Each arm holds one tilting set of sensors out from a mast, and hides its cables.

Distances are from the mast's axis. The arm starts on an aluminium flange whose face is at 71 mm; stiffeners cover its first 42 mm on all four sides. An aluminium saddle with a flat base, 80 mm long and 90 mm wide, sits on top, centred at 230 mm. A 2 mm cap closes the outer end.

Three 5.5 mm cables enter from below between stiffeners and saddle, through a grommet made for a 25 mm hole. They run back through the flange. Their plugs are 15 mm across.

The set weighs about 3.5 kg, centred at 250 mm. The worst knock is 100 N sideways at 415 mm. Outdoors, welded to its neighbours, 160 a year.

A closed tube takes bending and twist, protects the cables and gives the saddle a flat top. I use 40 x 40 x 2 mm aluminium tube, 6063-T6, sawn to length. It welds to the aluminium flange and saddle and keeps weight off the mast's top.

The load is light. At the flange the knock makes 100 x 0.344 = 34 N m. Against a section modulus of 3,540 mm³ that is 9.7 MPa, and the sensors' weight adds about 1.7 MPa. This leaves a wide margin even where welding softens the metal. The 36 mm inside passes a plug beside cables already in place.

The arm is 225 mm long and ends 26 mm beyond the saddle, which leaves room to weld round it. The 25 mm cable hole is in the lower wall only, 81 mm from the flange. That puts it between stiffeners and saddle, with at least 25 mm of plain tube on either side.

CAD program (FreeCAD, mm):

```python
"""Sensor arm. z = 0 is the flange's face, 71 mm from the mast's axis; z runs out along the arm and y points up."""

import FreeCAD as App
import Part
from FreeCAD import Vector

HUB = 130
ARM = 40
ARM_T = 2
ARM_R = 3
ARM_REACH = 298
FLANGE_T = 6
ARM_ROOT = HUB / 2 + FLANGE_T
CABLE_HOLE, CABLE_HOLE_X = 25, 152


def rounded_bar(size, radius, length):
    bar = Part.makeBox(size, size, length, Vector(-size / 2, -size / 2, 0))
    corners = [e for e in bar.Edges if e.BoundBox.ZLength > length / 2]
    return bar.makeFillet(radius, corners)


def square_tube(size, wall, radius, length):
    outer = rounded_bar(size, radius, length)
    inner = rounded_bar(size - 2 * wall, radius - wall, length)
    return outer.cut(inner)


ARM_L = ARM_REACH - ARM_T - ARM_ROOT

arm = square_tube(ARM, ARM_T, ARM_R, ARM_L)
cable_hole = Part.makeCylinder(CABLE_HOLE / 2, ARM, Vector(0, 0, CABLE_HOLE_X - ARM_ROOT), Vector(0, -1, 0))
arm = arm.cut(cable_hole)

result = arm
Part.show(result)
```
